- This ring joins a robot's fixed base to the fixed half of its turn reducer.
- Datum: turn axis, heights from the underside of the base, which stands on a 25 mm floor plate.
- Below: base face at z = 180, with a 240 mm bore 8 deep and twelve M12 threads on 332 mm, the first at 15 degrees.
- Above: reducer carrier, 229.96 mm across, face at z = 207, twelve M16 threads on 184 mm, the first at 0 degrees, screwed from below. Its O-ring has a 146 mm bore; inside that, the carrier's face is open to the grease, 116 mm across.
- The reducer's turning case, 270 mm across, starts at z = 214.
- Middle: a steel cable tube, 72.08 mm, is pressed in.
- Old grease must drain out sideways from inside the O-ring.
- The turning part needs a zero mark to line up with: at zero its own dot stands at x = 0, on the -y side.
- Peak loads: 7.8 kN m tilting, 4.9 kN m turning.
- 800 a year.

Two bolt circles of different size have to meet in one stiff disc. Cast iron suits it: cast round a plain core and milled from both sides.

The outer flange is 31 mm thick and the middle 32 mm. Tilting pulls at most 4 × 7800 / (12 × 0.332) = 7.8 kN on an M12 screw and 14 kN on an M16. A spigot with 0.04 mm of play centres the ring in the base. A recess 4 mm deep centres the carrier, and leaves the top at z = 211, 3 mm under the turning case. The 72 mm bore grips the cable tube by 0.08 mm.

The drain starts as a 10 mm hole about 50 mm from the axis, inside the O-ring. It leaves sideways at x = 23, midway between two M16 holes, with 8 mm of iron on each side, and ends in an M14 x 1.5 thread. A drilled dot on the rim is the zero mark.

The part in OpenSCAD (millimetres):

```openscad
// Hold ring.

$fn = 96;
eps = 0.01;

CLEAR_12 = 13.5;
CLEAR_16 = 17.5;

STOCK = 3;  // cast on every machined face
FIT = 0.04;
DRAIN_D = 14;
DRAIN_PITCH = 1.5;

BASE_H = 180;
HOLD_SPIGOT = 240;
HOLD_TOP = 211;
HOLD_UNDER = 175;
S_CARRIER_Z = 207;
S_CARRIER_D = 230;
TUBE_SEAT = 72;
LEAD = 1;
DRAIN_AT = [23, -44];  // the old grease leaves under the reducer, between the screws
DRAIN_Z = 194;
DRAIN_Y = -178;

// Radius of the drafted cast rim at height z.
function rim_r(z) =
    let (low = BASE_H - STOCK, high = HOLD_TOP + STOCK)
    179 + (177.5 - 179) * (z - low) / (high - low);

module circle_of(d, count, start = 0) {
    for (k = [0 : count - 1])
        rotate([0, 0, start + k * 360 / count])
            translate([d / 2, 0, 0])
                children();
}

// A drilled hole down from the origin, with a 118 degree point.
module blind(d, depth) {
    rotate_extrude()
        polygon([
            [0, eps],
            [d / 2, eps],
            [d / 2, -depth],
            [0, -depth - d / 2 / tan(59)]
        ]);
}

module hold_ring_body() {
    spigot_r = (HOLD_SPIGOT - FIT) / 2;
    rotate_extrude($fn = 360)
        polygon([
            [TUBE_SEAT / 2, HOLD_UNDER],
            [spigot_r, HOLD_UNDER],
            [spigot_r, BASE_H],
            [rim_r(BASE_H), BASE_H],
            [rim_r(HOLD_TOP), HOLD_TOP],
            [S_CARRIER_D / 2 + LEAD, HOLD_TOP],
            [S_CARRIER_D / 2, HOLD_TOP - LEAD],
            [S_CARRIER_D / 2, S_CARRIER_Z],
            [TUBE_SEAT / 2 + LEAD, S_CARRIER_Z],
            [TUBE_SEAT / 2, S_CARRIER_Z - LEAD]
        ]);
}

module hold_holes() {
    circle_of(332, 12, 15)
        translate([0, 0, BASE_H - eps])
            cylinder(d = CLEAR_12, h = HOLD_TOP - BASE_H + 2 * eps);
}

module s_carrier_holes() {
    circle_of(184, 12)
        translate([0, 0, HOLD_UNDER - eps])
            cylinder(d = CLEAR_16, h = S_CARRIER_Z - HOLD_UNDER + 2 * eps);
}

module drain() {
    translate([DRAIN_AT[0], DRAIN_Y, DRAIN_Z])
        rotate([90, 0, 0]) {
            blind(DRAIN_D - DRAIN_PITCH, DRAIN_AT[1] - DRAIN_Y - 2);
            // tapped port
            translate([0, 0, -16])
                cylinder(d = DRAIN_D, h = 16 + 2 * eps);
        }
    translate([DRAIN_AT[0], DRAIN_AT[1], S_CARRIER_Z])
        blind(10, S_CARRIER_Z - DRAIN_Z);
}

module zero_dot() {
    translate([0, -178, HOLD_TOP - 4])
        rotate([90, 0, 0])
            blind(3, 2);
}

difference() {
    hold_ring_body();
    hold_holes();
    s_carrier_holes();
    drain();
    zero_dot();
}
```
